- Encloses the encoder at the rear of a servo motor and carries its cable receptacle. Must be IP67 under coolant spray.
- Datum: the cover's joint face, rearward, and the motor's axis.
- Base plate: a centring ring of 44.2 mm radius stands 1.7 mm into the cover. Four M4 screws at ±39 mm across and up. A 1 mm gasket lies between. Plate and gasket have a tab 43 mm wide that reaches 63 mm above the axis.
- Encoder: a spring reaches 43.6 mm radius near the joint, and a wiring loop reaches 36 mm back.
- Receptacle: points upward, its axis 23 mm behind the joint. Flange 38.1 mm square on a 1 mm gasket, with four M3 screws 29.4 mm apart; the body below is 28 mm across and 8 mm deep.
- Room: 50 mm behind the joint, 70 mm above the axis.
- It comes off for service. 6,000 a year.

The receptacle settles the length: its flange reaches 42 mm behind the joint, so the cover is 44 mm long. That also leaves 5 mm behind the wiring loop.

A round cup of 47.5 mm radius with a 3 mm wall clears the spring and fits over the base's ring. It has no flat place for a 38 mm flange, so a turret 42 mm wide rises to 63 mm above the axis. Its roof is 7.5 mm thick, and the M3 threads end blind in it, which leaves no leak path. The receptacle drops into a 29 mm hole.

At the joint a 4 mm rim of 53 mm radius gives the gasket a broad face, and the corners of a 90 mm square carry the four screws.

Pressure die casting in A380 makes cup, turret and rim in one piece, with 1 to 2 degrees of draft. Only the joint and the turret's top are milled, then the holes are drilled and tapped. The 34 outside ribs are 2.6 mm wide. Paint protects the outside.

The part in build123d (millimetres):

```python
"""Encoder cover: z runs rearward from the joint face, y up from the motor's axis.
BASE_Z, COVER_Z and SIGNAL_Z count forward from the motor's mounting face instead."""

from build123d import *

PITCH = {2: 0.4, 3: 0.5, 4: 0.7, 5: 0.8, 6: 1.0, 10: 1.5, 12: 1.75}
TAP_DRILL = {2: 1.6, 3: 2.5, 4: 3.3, 5: 4.2, 6: 5.0, 10: 8.5, 12: 10.2}
CLEAR = {2: 2.2, 3: 3.4, 4: 4.5, 5: 5.5, 6: 6.6, 10: 11.0}
DIE_STOCK = 0.5
GASKET_GAP = 0.8


def square_of(half):
    return [(half, half), (-half, half), (-half, -half), (half, -half)]


FLANGE_THICK = 18
FRAME_FRONT, FRAME_LONG = -FLANGE_THICK, 158
FRAME_REAR = FRAME_FRONT - FRAME_LONG
BRACKET_LONG = 53
BASE_Z, BASE_THICK = FRAME_REAR - BRACKET_LONG, 3.2
COVER_LONG, COVER_R, COVER_WALL, COVER_RIM, COVER_RIM_R, COVER_SQUARE = 44, 47.5, 3, 4, 53, 90
COVER_HOLES = square_of(39)
COVER_RIBS, COVER_RIB, COVER_RIB_LONG = 40, 2.6, 39
TURRET, TURRET_TOP, SIGNAL_Z = 42, 63, -256
SIGNAL_SHELL = dict(flange=38.1, holes=29.4, hole=3.1, barrel=31.75, high=19, mouth=27.4, back=28)  # coupling thread 1 1/4-18 UNEF
SIGNAL_HOLE, SIGNAL_POSTS = SIGNAL_SHELL["back"] + 1, square_of(SIGNAL_SHELL["holes"] / 2)


def half_section(contour):
    """A third figure rounds its corner."""
    with BuildSketch(Plane.XZ) as section:
        Polygon(*[corner[:2] for corner in contour], align=None)
        for r, z, radius in (corner for corner in contour if len(corner) == 3):
            fillet(section.vertices().sort_by_distance((r, z))[0], radius)
    return section.sketch


def drill_depth(size, thread):
    return thread + 1.6 * PITCH[size]


def tapped(size, depth):
    """A blind tapped hole at each current location."""
    Hole(size / 2, depth)
    Hole(TAP_DRILL[size] / 2, drill_depth(size, depth))


def face_up(z):
    return Location((0, 0, z))


def face_top(places, y, z):
    """Places on a face that looks up, along y; their second coordinate runs toward the joint."""
    return [Location((x, y, z - along), (-90, 0, 0)) for x, along in places]


def housing_shapes():
    """The three shapes whose union is the outline of the cover's rim, its gasket and the base plate."""
    with BuildSketch() as round_part:
        Circle(COVER_RIM_R)
    with BuildSketch() as ears:
        RectangleRounded(COVER_SQUARE, COVER_SQUARE, 6)
    with BuildSketch() as tab:
        with Locations((0, TURRET_TOP)):
            RectangleRounded(TURRET + 1, 30, 1.5, align=(Align.CENTER, Align.MAX))
    return [round_part.sketch, ears.sketch, tab.sketch]


TURRET_ROOM, TURRET_ROOF, SIGNAL_THREAD = TURRET - 2 * COVER_WALL, TURRET_TOP - 7.5, 4.8  # the screws' holes stay blind
COVER_Z = BASE_Z - BASE_THICK - GASKET_GAP


def cover_room(start):
    floor = COVER_LONG - COVER_WALL
    with BuildPart() as room:
        revolve(half_section([(0, start), (COVER_R - COVER_WALL, start), (COVER_R - COVER_WALL - 1.1, floor, 2), (0, floor)]), Axis.Z)
        with BuildSketch(Plane.XY.offset(start)):
            with Locations((0, TURRET_ROOF)):
                RectangleRounded(TURRET_ROOM, 30, 2.5, align=(Align.CENTER, Align.MAX))
        extrude(amount=floor - start, taper=1.5)
    return room.part


def signal_core():
    with BuildPart() as core:
        with Locations(*face_top([(0, 0)], TURRET_TOP + 2, COVER_Z - SIGNAL_Z)):
            Cone(SIGNAL_HOLE / 2 - 1, SIGNAL_HOLE / 2 - 0.4, 12, align=(Align.CENTER, Align.CENTER, Align.MAX))
    return core.part


def cover_casting():
    face = Plane.XY.offset(-DIE_STOCK)
    with BuildPart() as casting:
        for shape in housing_shapes()[:2]:
            extrude(shape.moved(face.location), amount=COVER_RIM + DIE_STOCK, taper=2)
        revolve(half_section([(0, 0), (COVER_R, 0), (COVER_R - 1.1, COVER_LONG, 3), (0, COVER_LONG)]), Axis.Z)
        with BuildSketch(Plane.XY.offset(COVER_RIM - 1)):
            ribs = [360 * (k + 0.5) / COVER_RIBS for k in range(COVER_RIBS)]
            with Locations(*[Rot(0, 0, a) * Pos(COVER_RIM_R - 0.3, 0) for a in ribs if abs(a - 90) > 27]):
                Rectangle(9, COVER_RIB, align=(Align.MAX, Align.CENTER))
        extrude(amount=COVER_RIB_LONG - COVER_RIM + 1, taper=0.9)
        with BuildSketch(face):  # the turret under the signal receptacle
            with Locations((0, TURRET_TOP + 1.1)):
                RectangleRounded(TURRET, 30, 1.5, align=(Align.CENTER, Align.MAX))
        extrude(amount=COVER_LONG + DIE_STOCK, taper=1)
        add([cover_room(-DIE_STOCK), signal_core()], mode=Mode.SUBTRACT)
    return casting.part


with BuildPart() as cover:
    add(cover_casting())
    split(bisect_by=Plane.XY)
    split(bisect_by=Plane.XZ.offset(-TURRET_TOP))
    with Locations(face_up(COVER_RIM)), Locations(*COVER_HOLES):
        Hole(CLEAR[4] / 2, COVER_RIM)
    with Locations(*face_top([(0, 0)], TURRET_TOP, COVER_Z - SIGNAL_Z)):
        Hole(SIGNAL_HOLE / 2, TURRET_TOP - TURRET_ROOF + 1.7)
        with Locations(*SIGNAL_POSTS):
            tapped(3, SIGNAL_THREAD)

result = cover.part
```
